This closes the top of a slide-in power supply, 80×195×40 mm, and is lowered onto the base. Positions in mm: x from left, y from front, z from below.
- Base walls end at z 26.8 up to y 22 (right), 36 up to y 29.4 (left, beside the fan), 28 up to y 49.4, then 11.2; they dip to 9 at y 121.5–139.5 and behind 186.5. At y 111–121.5 they reach 14.5, continuing inside the skirts.
- Threaded M3 tabs lie 0.1 inside, at y/z 53.5/16 and 189.8/15 (both sides) and 4.5/33 (right).
- A full-height fan fills x 1.4–41.4, y 0.8–28.8.
- A base hook, front edge at y 28.3, x 41.5–42.7, z 38, pulls forward with 75 N. Its strap, x 42.7–46.2, top at z 38.4, runs back to it from the base's front panel, under the cover.
- The inlet, x 46.3–66.3, top at z 33.75, must be kept from rising.
- A circuit board leaves the back at z 5–6.6.
- 3.1 l/s of air enters at the back.
- Screws and labels must not scrape the slot.
- 200,000 a year.

The slot allows nothing to stand out, so the screw seats are countersunk only 0.55 mm deep, within the 0.8 mm sheet, and three label seats are pressed in by 0.3 mm. The sheet is galvanised steel DX51D, stamped in a progressive die.

The top is notched round the fan. Along the notch a flange turns down 5 mm and ends at y 28.2, just in front of the base's hook, so the handle's pull passes into the cover. Its lower corner is chamfered to lead past the hook.

At the front a lip comes down to 0.3 mm above the inlet and locks it in. Further back, tongues step inside the base's walls and line up the halves.

The rear face has 60 openings of 5 × 4.6 mm with 1 mm webs. They give about 1,370 mm², so the air enters at 2.3 m/s. The face stops at z 8, which leaves 1.4 mm over the board.

CAD program (CadQuery, mm):

```python
"""Cover."""

import cadquery as cq

W, L, H, T = 80, 195, 40, 0.8
BEND, RELIEF, GAP, JOG = 2 * T, 1, 0.2, 2.2  # outside radius, relief slot, seam, length of a joggle
TAB_PLAY, LEAD_IN = 0.1, (0.6, 2)  # between a tab and the wall outside it; its tip turns in so far, over this length
SEAM_FRONT, SEAM_HIGH, SEAM_LOW = 27, 28, 11.2
STEP_Y, DROP_Y, EAR_Y = 22, 47.2, 186.5
HOOK_Y, HOOK_Z, TONGUE_Y = (111, 121.5), 12.3, (123, 139)
FRONT_SCREW, MID_SCREW, REAR_SCREW = (4.5, 33), (53.5, 16), (189.8, 15)  # y, z
EAR_HOLE = (190, 26.6)
CSK_D = 5.2
CSK_HOLE = 3.2
CSK_DEEP = 0.55
RECESS_DEEP = 0.3
RECESSES = [(31, 103, 54, 140), (72.5, 123.5, 9, 16), (72.5, 168, 9, 16)]  # label seats: x, y, width, length
LIP_X, LIP_SLOT = (49.5, 65.8), (54.2, 62.6)
STRAP_HOOK = 28.3
FLANGE_H = 5
VENT, VENT_PITCH, VENT_COUNT, VENT_Z, GRILLE_Z = (5, 4.6), (6, 5.6), (12, 5), 23, 8
SIDE_SCREWS = [(W, *FRONT_SCREW)] + [(x, *s) for s in (MID_SCREW, REAR_SCREW) for x in (W, 0)]
NOTCH_X = 41.7
NOTCH_Y = 29.4
INLET_Z = 20
INLET_CUT = (20, 27.5)
INLET_PLAY = 0.3
MIDDLE = (W / 2, 0, 0)


def across(y):
    """The x, z plane at y. It faces the front."""
    return cq.Plane.named("XZ", (0, y, 0))


def along(x):
    """The y, z plane at x. It faces the right."""
    return cq.Plane.named("YZ", (x, 0, 0))


def patch(plane, u0, u1, v0, v1, depth):
    return cq.Workplane(plane).moveTo(u0, v0).rect(u1 - u0, v1 - v0, centered=False).extrude(depth)


def fold(plane, middle, width):
    """Sheet bent along its middle line."""
    points = [cq.Vector(*p) for p in middle]
    radius = BEND - T / 2
    sheet = cq.Workplane(plane)
    for line in (points, points[::-1]):  # up one side of the sheet, back down the other
        normals = [cq.Vector(a.y - b.y, b.x - a.x).normalized() for a, b in zip(line, line[1:])]
        start = line[0] + normals[0] * (T / 2)
        sheet = sheet.moveTo(start.x, start.y) if line is points else sheet.lineTo(start.x, start.y)
        for corner, n0, n1 in zip(line[1:-1], normals, normals[1:]):
            turn = radius if n0.cross(n1).z > 0 else -radius
            centre = corner + (n0 + n1) * (turn / (1 + n0.dot(n1)))
            reach = T / 2 - turn
            a, b, c = (centre + n * reach for n in (n0, (n0 + n1).normalized(), n1))
            sheet = sheet.lineTo(a.x, a.y).threePointArc((b.x, b.y), (c.x, c.y))
        end = line[-1] + normals[-1] * (T / 2)
        sheet = sheet.lineTo(end.x, end.y)
    return sheet.close().extrude(width)


def joggle(start, end):
    """Middle line of a tab that steps in from the right wall, to lie inside the other half of the case."""
    way, x = 1 if end > start else -1, W - 1.5 * T - TAB_PLAY
    return [
        (W - T / 2, start - way),
        (W - T / 2, start + way * 0.4),
        (x, start + way * (JOG - 0.4)),
        (x, end),
        (x - LEAD_IN[0], end + way * LEAD_IN[1]),
    ]


def on_wall(x, y, z):
    """A place on a side wall, z pointing out of the case."""
    out = 1 if x > W / 2 else -1
    return cq.Location((x, y, z), (0, 90 * out, 0))


def countersink(d, hole):
    return (
        cq.Workplane("XZ")
        .polyline([(0, 0), (d / 2, 0), (hole / 2, -CSK_DEEP), (hole / 2, -T), (0, -T)])
        .close()
        .revolve(360, (0, 0, 0), (0, 1, 0))
    )


skirt_z, top = SEAM_LOW + GAP, H - T / 2
cover = fold(across(EAR_Y - 0.5), [(T / 2, skirt_z), (T / 2, top), (W - T / 2, top), (W - T / 2, skirt_z)], EAR_Y - 0.5)

# seam with the base
cover = (
    cover.cut(patch("YZ", 0, STEP_Y - GAP, 0, SEAM_FRONT + GAP, W))
    .cut(patch("YZ", STEP_Y - GAP, DROP_Y + JOG, 0, SEAM_HIGH + GAP, W))
    .cut(patch("YZ", HOOK_Y[0] - 0.5, HOOK_Y[1] + 0.5, 0, HOOK_Z + JOG, W))
)
tongue = fold(across(TONGUE_Y[1]), joggle(skirt_z, skirt_z - 4), TONGUE_Y[1] - TONGUE_Y[0])
cover = cover.union(tongue).union(tongue.mirror("YZ", MIDDLE))

# fan notch, and room for the strap and the lip
cover = (
    cover.cut(patch("XY", 0, NOTCH_X + BEND + T / 2, 0, NOTCH_Y + GAP, H))
    .cut(patch("XY", 0, LIP_X[1] + RELIEF, 0, BEND + T, H))
)
flange_x, flange_end = NOTCH_X + T / 2, STRAP_HOOK - TAB_PLAY
flange = fold(across(flange_end), [(NOTCH_X + 4, top), (flange_x, top), (flange_x, H - FLANGE_H)], flange_end - BEND - T)
cover = cover.union(flange.faces("<Z").edges(">Y").chamfer(1.5))  # leads past the hook

lip = fold(along(LIP_X[0]), [(4, top), (T / 2, top), (T / 2, INLET_Z + INLET_CUT[1] / 2 + INLET_PLAY)], LIP_X[1] - LIP_X[0])
cover = cover.union(lip).cut(patch(cq.Plane.named("XY", (0, 0, H)), *LIP_SLOT, 0, BEND + T, -BEND - 0.4))

edge = BEND + 0.4
cover = cover.union(fold(along(edge), [(EAR_Y - 2, top), (L - T / 2, top), (L - T / 2, GRILLE_Z)], W - 2 * edge))
ear = fold(
    cq.Plane.named("XY", (0, 0, skirt_z)),
    [(W - 4, L - T / 2), (W - T / 2, L - T / 2), (W - T / 2, EAR_Y)],
    H - edge - skirt_z,
)
cover = cover.union(ear).union(ear.mirror("YZ", MIDDLE))

# rear grille
vents = (
    cq.Workplane(across(L))
    .center(W / 2, VENT_Z)
    .rarray(*VENT_PITCH, *VENT_COUNT)
    .rect(*VENT)
    .extrude(T)
    .edges("|Y")
    .fillet(0.5)
)
cover = cover.cut(vents)

ear_hole = cq.Workplane("XY").circle(1.25).extrude(-T).val()
for x in (0, W):
    cover = cover.cut(cq.Workplane(obj=ear_hole.moved(on_wall(x, *EAR_HOLE))))
screw_hole = countersink(CSK_D, CSK_HOLE).val()
for s in SIDE_SCREWS:
    cover = cover.cut(cq.Workplane(obj=screw_hole.moved(on_wall(*s))))

# label seats are pressed in
for x, y, w, l in RECESSES:
    outline = cq.Sketch().rect(w, l).vertices().fillet(1)
    seat = (
        cq.Workplane("XY", origin=(x, y, H - RECESS_DEEP))
        .placeSketch(outline)
        .extrude(RECESS_DEEP, taper=-45)
    )
    cover = cover.union(seat.translate((0, 0, -T))).cut(seat)

result = cover
```
